- One of a pair that holds an ultrasonic wedge between them. Each slides along a beam to suit the wedge's width and is clamped by hand, without tools.
- Datum: the beam's centre. The beam is drawn bar, 8 mm wide and 13 mm high to h11, with 1.6 mm corners.
- The wedge's pivot is 41 mm forward and 20 mm down. There a steel button with a 3 mm knurled shank, 7 mm long, is pressed in.
- The clamping screw is an M4 thumb screw from above: 14 mm head, 7 mm collar, 5.5 mm plain shank and 8.5 mm of thread.
- The wedge may push sideways at the pivot with 40 N.
- Used wet and reset often.
- 1,600 a year.

The arm must grip a beam and let go again, many times, through a thread in its own metal. I mill it from 7075-T6, whose high yield suits both that thread and a flexing clamp.

The window is 8.06 × 13.06 mm, so it slides on the largest beam with 0.06 mm of play. On the smallest that h11 allows, 7.91 × 12.89 mm, the play is 0.15 mm in width and 0.17 mm in height. The screw closes only the height, and 0.17 mm is still little to close. The play in width stays: a sideways push can turn the arm until the window's walls bear on the beam, which is 0.15 / 7.5 × 41 = 0.8 mm at the pivot. A 2.2 mm slit runs from the tail through the window and ends 10 mm ahead of centre. The web left there is about 2.8 mm thick and acts as the clamp's hinge.

The screw stands 8.5 mm behind centre. Its hole is 4.5 mm above the slit and M4 below, so turning it draws the slit shut.

The arm is 7.5 mm thick, enough for the button's 7 mm shank, and tapers to a 4.5 mm radius round the 3 mm reamed hole. Where it leaves the clamp it is about 13 mm deep: 40 N at 28.5 mm gives 9 MPa. The edges of its outline are bevelled 0.4 mm, except at the tail's end; there, and round window and slit, they are only deburred.

The part in CadQuery (millimetres):

```python
"""Yoke arm. About the beam; the thumb screw draws the slit tail shut on it."""

import math
import cadquery as cq

LEAD_IN = 0.3  # chamfer on bores, pins and spigots
CLEAR = {2: 2.4, 3: 3.4, 4: 4.5, 5: 5.5, 6: 6.6}
YOKE_W = 8
YOKE_H = 13
YOKE_R = 1.6
ARM_T, ARM_H, ARM_KNEE, ARM_UNDER_KNEE, ARM_TAIL, ARM_TIP_R, ARM_BLEND = 7.5, 20, -8, -13, 13.5, 4.5, 6.5
ARM_BEVEL = 0.4
ARM_REACH = 41
ARM_DROP = 20
ARM_PLAY, ARM_SLIT, ARM_SLIT_Z, ARM_SLIT_END, ARM_KNOB_X = 0.06, 2.2, 4.5, -10, 8.5
BUTTON_SHANK = (3, 7)


def sin(degrees):
    return math.sin(math.radians(degrees))


def cos(degrees):
    return math.cos(math.radians(degrees))


def polar(centre, radius, degrees):
    return centre[0] + radius * cos(degrees), centre[1] + radius * sin(degrees)


tip, top = (-ARM_REACH, -ARM_DROP), ARM_H / 2
knee, under = (ARM_KNEE, top), (ARM_UNDER_KNEE, -top)


def tangent(point, way):
    toward = math.degrees(math.atan2(point[1] - tip[1], point[0] - tip[0]))
    return polar(tip, ARM_TIP_R, toward + way * math.degrees(math.acos(ARM_TIP_R / math.dist(point, tip))))


arm = (
    cq.Workplane("XZ", origin=(0, ARM_T / 2, 0))
    .moveTo(*tangent(under, -1))
    .lineTo(*under)
    .lineTo(ARM_TAIL, -top)
    .lineTo(ARM_TAIL, top)
    .lineTo(*knee)
    .lineTo(*tangent(knee, 1))
    .threePointArc(polar(tip, ARM_TIP_R, 180), tangent(under, -1))
    .close()
    .extrude(ARM_T)
    .edges(cq.selectors.NearestToPointSelector((under[0], 0, under[1])))
    .fillet(ARM_BLEND)
    .faces("|Y")
    .edges("not >X")
    .chamfer(ARM_BEVEL)
)

window = (
    cq.Workplane("XY")
    .box(YOKE_W + ARM_PLAY, 2 * ARM_T, YOKE_H + ARM_PLAY)
    .edges("|Y")
    .fillet(YOKE_R)
)
slit = (
    cq.Workplane("XZ", origin=(ARM_TAIL, ARM_T, ARM_SLIT_Z))
    .slot2D(2 * (ARM_TAIL - ARM_SLIT_END), ARM_SLIT)
    .extrude(2 * ARM_T)
)

# button hole, with a lead-in at both mouths
bore_r, half = BUTTON_SHANK[0] / 2, ARM_T / 2
button_hole = (
    cq.Workplane("XY", origin=(tip[0], 0, tip[1]))
    .polyline([
        (0, -half),
        (bore_r + LEAD_IN, -half),
        (bore_r, LEAD_IN - half),
        (bore_r, half - LEAD_IN),
        (bore_r + LEAD_IN, half),
        (0, half),
    ])
    .close()
    .revolve(360, (0, 0, 0), (0, 1, 0))
)

arm = arm.cut(window).cut(slit).cut(button_hole)
arm = (
    arm.copyWorkplane(cq.Workplane("XY", origin=(0, 0, top)))
    .pushPoints([(ARM_KNOB_X, 0)])
    .cboreHole(4, CLEAR[4], top - ARM_SLIT_Z)  # M4 below the slit
)

result = arm
```
